Each motor of a small quadcopter needs a mount that is also its landing leg, 400,000 a year. Measured up from the floor on the motor's axis, the can is 8.5 mm across and reaches from z 7.6 to 27.6, with an end cap 8 mm across at the bottom, where two 0.7 mm leads come out; the mount is fixed to a circuit-board ring 1.2 mm thick, top at z 17, bored 10.5 mm, with a 1.6 mm notch centred 5.2 mm from the axis toward +y. Below, a rubber foot has a socket 7 mm across with its floor at z 2.4 and an inner groove 7.7 mm across from z 2.9 to 3.4, and its rim arches from z 3.8 at each side (±x) to 5 in the middle; a propeller pressed on puts 20 N down through the motor.

The mount must go into the ring quickly and then never let go. It is a black PA6 moulding, a sleeve 10.4 mm across that drops in from above. Four lugs stop on the board, and two tongues catch under it with barbs of 0.55 mm. A tongue 6.8 mm long and 0.93 mm thick bends in by 0.5 mm at the barb's corner, 6.1 mm above its root. It is cut from a round wall, so its inner edges lie 0.72 mm from its neutral axis, and the strain there is 3 x 0.72 x 0.5/6.1² = 2.9%; PA6 takes about 4% once, even dry. The motor then fills the bore behind the tongues and locks them. The barbs' catch slopes, so that they still catch under a board 0.12 mm too thick. Under a 1.2 mm board they leave 0.07 mm of play, and under a 1.08 mm one 0.19 mm, but can and crush ribs then spread the sleeve to 10.6 mm in the 10.5 mm ring, and this squeeze keeps it still.

Four crush ribs, 8.3 mm across, grip the 8.5 mm can, and two prongs follow it to its top. The end cap rests on a ledge, where 20 N over about 7.8 mm² is 2.6 MPa. Windows 4.6 mm wide on both sides let the leads out. A key sets the angle, and the lower end has a neck with a bead for the foot.

The part in CadQuery (millimetres):

```python
"""Motor holder."""

import math
import cadquery as cq

DECK_T = 1.2
DECK_TOP = 17
DECK_Z = DECK_TOP - DECK_T
MOTOR_TOP = 27.6
KEY_D, KEY_AT = 1.4, 5.2  # the holder's key, which faces the middle of the craft
HOLDER_D, HOLDER_BORE = 10.4, 8.54
GRIP_D, GRIP_W, GRIP_ANGLE = 8.3, 1, 48  # four crush ribs, which the board's ring backs against the 8.5 mm can
HOLDER_TOP = MOTOR_TOP
PRONG_GAP, PRONG_STEP_Z = 5.3, 21.8
PRONG_EDGE = [(PRONG_STEP_Z - 0.6, 60), (PRONG_STEP_Z + 0.5, 41), (HOLDER_TOP - 1.2, 41), (HOLDER_TOP + 0.1, 31)]  # z, half angle: a sloping shoulder, and a cut corner at the top
LATCH_W, LATCH_ROOT_Z, BARB, BARB_H, BARB_SLOPE = 3.5, 9, 0.55, 2.6, 0.3  # the sloping catch still goes under a board that is too thick
STOP_R, STOP_H, STOP_FROM, STOP_TO = 6.4, 2.2, 2.3, 4.3  # the four lugs that stand on the board
LEAD_WINDOW_W, LEAD_WINDOW_Z = 4.6, (5.7, 14.6)
FOOT_H = 5
SEAM_DIP = 1.2  # the leg reaches down into the foot at each side
NECK_Z, NECK_D, NECK_BORE, BEAD, BEAD_H = 2.4, 7, 5.2, 0.35, 1
MOTOR_L = 20
MOTOR_SEAT = MOTOR_TOP - MOTOR_L


def turned(points):
    """A profile of (radius, z) points, revolved about the Z axis."""
    return cq.Workplane("XZ").polyline(points).close().revolve(360, (0, 0), (0, 1))


def neck_profile():
    """The leg's end with its bead, over which the foot snaps."""
    neck = NECK_D / 2
    return [(0, NECK_Z), (neck, NECK_Z), (neck + BEAD, NECK_Z + 0.5), (neck + BEAD, NECK_Z + BEAD_H), (neck, NECK_Z + BEAD_H + 0.2)]


def under_foot_seam(reach=20):
    """All that lies under the arched seam between leg and foot."""
    half, low = HOLDER_D / 2 + 0.1, FOOT_H - SEAM_DIP
    return (
        cq.Workplane("XZ")
        .moveTo(half, low)
        .lineTo(reach, low)
        .lineTo(reach, -reach)
        .lineTo(-reach, -reach)
        .lineTo(-reach, low)
        .lineTo(-half, low)
        .threePointArc((0, FOOT_H), (half, low))
        .close()
        .extrude(reach, both=True)
    )


def holder_skin():
    r = HOLDER_D / 2
    skin = (
        turned([(0, NECK_Z), (r, NECK_Z), (r, HOLDER_TOP - 0.2), (r - 0.15, HOLDER_TOP), (0, HOLDER_TOP)])
        .cut(under_foot_seam())
        .faces("<Z")
        .edges()
        .chamfer(0.25)
    )
    neck = turned([*neck_profile(), (NECK_D / 2, FOOT_H + 1), (0, FOOT_H + 1)])
    # Lugs that stand on the board
    lugs = (
        cq.Workplane("XY", origin=(0, 0, DECK_TOP))
        .circle(STOP_R)
        .extrude(STOP_H)
        .faces(">Z")
        .edges()
        .fillet(1.1)
        .intersect(cq.Workplane().box(2 * STOP_TO, 2 * STOP_R, 2 * HOLDER_TOP))
        .cut(cq.Workplane().box(2 * STOP_FROM, 2 * STOP_R, 2 * HOLDER_TOP))
    )
    # Barbs that catch under it
    barbs = turned(
        [(r - 0.5, DECK_Z - BARB_H - 1), (r + BARB, DECK_Z - 0.7), (r + BARB, DECK_Z), (r - 0.5, DECK_Z)]
    ).intersect(cq.Workplane().box(2 * STOP_R, LATCH_W, 2 * HOLDER_TOP))
    # Key
    key = cq.Workplane("XY", origin=(0, KEY_AT, DECK_Z)).circle(KEY_D / 2).extrude(DECK_T + STOP_H - 0.5)
    lead_window = cq.Workplane("XY", origin=(0, 0, sum(LEAD_WINDOW_Z) / 2)).box(
        LEAD_WINDOW_W, 20, LEAD_WINDOW_Z[1] - LEAD_WINDOW_Z[0]
    )
    return skin.union(neck).union(lugs).union(barbs).union(key).cut(lead_window)


def holder_room(top=HOLDER_TOP + 1):
    """The bore with its seat and grip ribs, the gaps between the prongs and the slits beside the latches."""
    r, reach = HOLDER_BORE / 2, STOP_R + 0.6
    bore = turned([
        (0, NECK_Z), (NECK_BORE / 2, NECK_Z), (NECK_BORE / 2 + 0.05, FOOT_H + 0.4), (r - 0.9, FOOT_H + 1.6),
        (r - 0.85, MOTOR_SEAT), (r, MOTOR_SEAT), (r + 0.19, HOLDER_TOP), (r + 0.5, top), (0, top),
    ])

    bar = cq.Workplane().rect(2 * reach, GRIP_W).extrude(top)
    cross = bar.rotate((0, 0, 0), (0, 0, 1), -GRIP_ANGLE).union(bar.rotate((0, 0, 0), (0, 0, 1), GRIP_ANGLE))
    ribs = turned([
        (GRIP_D / 2, MOTOR_SEAT), (r + 0.5, MOTOR_SEAT), (r + 0.5, PRONG_STEP_Z),
        (r + 0.2, PRONG_STEP_Z), (GRIP_D / 2, DECK_TOP + STOP_H),
    ]).intersect(cross)

    catch_r, catch_z = HOLDER_D / 2, DECK_Z - 0.05
    gap = turned([
        (0, catch_z), (catch_r, catch_z), (reach, catch_z - BARB_SLOPE * (reach - catch_r)), (reach, top), (0, top),
    ]).intersect(cq.Workplane().box(3 * reach, PRONG_GAP, 2 * top))

    sections = []
    for z, angle in (*PRONG_EDGE, (top, PRONG_EDGE[-1][1])):
        across = 1 / math.tan(math.radians(angle))
        corners = [(1, -across, z), (reach, -reach * across, z), (reach, reach * across, z), (1, across, z)]
        sections.append(cq.Wire.makePolygon([cq.Vector(*p) for p in corners], close=True))
    wedge = cq.Workplane(obj=cq.Solid.makeLoft(sections, True))

    slits = (
        cq.Workplane("XY", origin=(0, 0, LATCH_ROOT_Z))
        .rarray(1, (PRONG_GAP + LATCH_W) / 2, 1, 2)
        .rect(2 * reach, (PRONG_GAP - LATCH_W) / 2)
        .extrude(DECK_Z - LATCH_ROOT_Z)
    )
    return bore.cut(ribs).union(gap).union(wedge).union(wedge.mirror("YZ")).union(slits)


result = holder_skin().cut(holder_room())
```
